- Needed: 720 a year, so seconds of work count.
- It holds the lower edge of a vehicle's sheet-steel skirt, which otherwise hangs from the deck's edge alone.
- Datum: the skirt's inner face, upright, with heights from the floor.
- The steel deck's underside is at 240 mm.
- The skirt has a hole for an M5 screw at 55 mm, put in from outside.
- The skirt's lower edge is folded inward at 35 to 37 mm, 16 mm deep, with a bend of 2.5 mm inside radius. Keep clear of the fold.
- Load: a kick or a bump of 500 N inward at the screw.
- Damp, dusty floor.

A bump at the screw acts 185 mm below the deck and gives 92 N·m at the top. The stay is a tapered tongue of 10 mm S235, 30 mm deep where it is welded to the deck and 14 mm at its foot. At the weld that makes about 62 MPa. A parallel 14 mm strip would reach some 280 MPa and bend for good.

The foot ends at 43 mm, 6 mm above the fold and clear of its bend. The M5 hole is tapped into the edge that faces the skirt and runs right through the foot. The 10 mm thickness leaves 2.5 mm of steel on each side of the thread, and no nut has to be held behind the skirt.

Laser cutting and one tapped hole suit 720 pieces a year. All are alike.

The part in build123d (millimetres):

```python
"""Skirt stay."""

import functools
import math
from dataclasses import dataclass
from build123d import *

METRIC = {3: (0.5, 3.4, 5.5, 2.5, 6.5), 4: (0.7, 4.5, 7, 3, 8), 5: (0.8, 5.5, 8.5, 4, 9.5), 6: (1, 6.6, 10, 5, 11),
          8: (1.25, 9, 13, 6, 14), 10: (1.5, 11, 16, 8, 18), 12: (1.75, 13.5, 18, 10, 20), 20: (1.5, 22, 30, 17, 33)}
DECK_Z = 250
DECK_T = 10
CUT = Mode.SUBTRACT


@dataclass(frozen=True)
class Bore:
    """A hole from the face at `at`, into its -z. thread: tapped depth; sink: a counterbore's diameter and depth."""
    at: Location
    d: float
    depth: float
    thread: float = 0
    through: bool = True
    sink: tuple = ()
    reamed: bool = False
    cone: float = 0             # a countersink's diameter
    fine: float = 0             # the pitch, if it isn't the coarse one

    pitch = property(lambda h: h.fine or METRIC[h.d][0])


def tapped(places, m, depth, through=False):
    return [Bore(at, m, depth if through else depth + 2 * METRIC[m][0], depth, through) for at in places]


def facing(x, y, z, way):
    return Location(Plane((x, y, z), z_dir=way))


def chamfered(profile):
    """The corners (r, z) of a turned outline; a third number is that corner's chamfer."""
    out = []
    for k, (r, z, *c) in enumerate(profile):
        for other in (profile[k - 1], profile[(k + 1) % len(profile)]) if c else ():
            share = c[0] / math.dist((r, z), other[:2])
            out.append((r + (other[0] - r) * share, z + (other[1] - z) * share))
        out += [] if c else [(r, z)]
    return out


def turned(profile):
    with BuildPart() as body:
        with BuildSketch(Plane.YZ):
            with BuildLine():
                Polyline(chamfered(profile), close=True)
            make_face()
        revolve(axis=Axis.Z)
    return body.part


@functools.cache
def drill_shape(d, depth, thread, through, sink, cone):
    r = (d - METRIC[d][0]) / 2 if thread and not through else d / 2
    mouth = [(sink[0] / 2, 0), (sink[0] / 2, -sink[1]), (d / 2, -sink[1])] if sink else [(cone / 2 + 0.2, 0.2), (d / 2, (d - cone) / 2)] if cone else [(d / 2, 0)]
    step = [(d / 2, -thread), (r, -thread)] if r < d / 2 else []
    return turned([(0, mouth[0][1]), *mouth, *step, (r, -depth), (0, -depth - 0.6 * r * (not through))])


def drill(holes):
    add([h.at * drill_shape(h.d, h.depth, h.thread, h.through, h.sink, h.cone) for h in holes], mode=CUT)


def outline(points, radius=0):
    with BuildSketch() as flat:
        with BuildLine():
            Polyline(points, close=True)
        make_face()
        if radius:
            fillet(flat.vertices(), radius)
    return flat.sketch


SKIRT_Z = 35
SKIRT_SCREWS_Z = (DECK_Z - DECK_T / 2, SKIRT_Z + 20)
STAY_T, STAY_TOP, STAY_TIP, STAY_Z = 10, 30, 14, SKIRT_Z + 8


def stay_flat():
    """x runs inward from the skirt, y is the height above the floor."""
    return outline([(0, STAY_Z), (STAY_TIP, STAY_Z), (STAY_TOP, DECK_Z - DECK_T), (0, DECK_Z - DECK_T)], 1)


def stay_holes():
    return tapped([facing(0, SKIRT_SCREWS_Z[1], STAY_T / 2, (-1, 0, 0))], 5, STAY_TIP + 2, True)


flat = stay_flat()
thickness = STAY_T
holes = stay_holes()

with BuildPart() as piece:
    extrude(flat, thickness, dir=(0, 0, 1))
    if holes:
        drill(holes)

result = piece.part
```
